An access hole in the side of a motor's aluminium rear shield lets a key reach a set screw inside. It has to be closed against coolant spray and opened again for service, perhaps a few times in the motor's life. The hole has a recess 20 across and 4 deep, then an O-ring seat 16 across and 1.2 deep for a 12 x 1.5 ring, then an M12 x 1.5 thread ending 12 below the shield's side. Nothing may stand out from that side, and the fitter has only a screwdriver. 5,000 a year.

I turn it from C360 brass bar, which cuts freely and doesn't rust. Bare brass would corrode the aluminium round it where coolant wets both, so the head is painted like the shield.

The head is 18.5 across. It covers the O-ring's 16 mm seat and rests on a narrow ring of metal round it, so the 1.5 mm cord is always squeezed to 1.2, however hard the plug is tightened. At 2.5 thick the head lies 1.5 mm below the shield's side.

The shank is 8 long. An undercut of one and a half pitches below the head lets the thread run out, so the head can seat fully, and a 1 mm chamfer starts it in the hole. The screwdriver slot is 10 long, 2 wide and 1.4 deep, which leaves 1.1 mm of head beneath it.

The part in FreeCAD (millimetres):

```python
"""Side plug. z = 0 is the head's underside, on the recess's floor 4 below the shield's side; +Z points out of the hole."""

import FreeCAD as App
import Part
from FreeCAD import Vector

LEAD_IN = 0.5
PLUG_HEAD_D = 18.5
PLUG_HEAD_T = 2.5
PLUG_THREAD = 12
PLUG_PITCH = 1.5
PLUG_L = 8
PLUG_SLOT = (10, 2, 1.4)


def turned(points):
    """A section (radius, z), revolved about Z."""
    corners = [Vector(r, 0, z) for r, z in points]
    face = Part.Face(Part.makePolygon(corners + corners[:1]))
    return face.revolve(Vector(0, 0, 0), Vector(0, 0, 1), 360)


def male_thread(d, pitch, length):
    """A short thread below z = 0, with its relief and its chamfer."""
    root = d / 2 - 0.7 * pitch
    return [(root, 0), (root, -1.5 * pitch), (d / 2, -1.5 * pitch), (d / 2, 1 - length), (d / 2 - 1, -length)]


def slot(length, width, depth, z):
    """A round-ended slot along X, cut down from z."""
    r = width / 2
    x = length / 2 - r
    wire = Part.Wire([
        Part.LineSegment(Vector(-x, -r, z), Vector(x, -r, z)).toShape(),
        Part.Arc(Vector(x, -r, z), Vector(x + r, 0, z), Vector(x, r, z)).toShape(),
        Part.LineSegment(Vector(x, r, z), Vector(-x, r, z)).toShape(),
        Part.Arc(Vector(-x, r, z), Vector(-x - r, 0, z), Vector(-x, -r, z)).toShape(),
    ])
    return Part.Face(wire).extrude(Vector(0, 0, -depth))


PLUG_SECTION = [(0, PLUG_HEAD_T), (PLUG_HEAD_D / 2 - LEAD_IN, PLUG_HEAD_T), (PLUG_HEAD_D / 2, PLUG_HEAD_T - LEAD_IN), (PLUG_HEAD_D / 2, 0),
                *male_thread(PLUG_THREAD, PLUG_PITCH, PLUG_L), (0, -PLUG_L)]

part = turned(PLUG_SECTION)
part = part.cut(slot(*PLUG_SLOT, PLUG_HEAD_T))

result = part
Part.show(result)
```
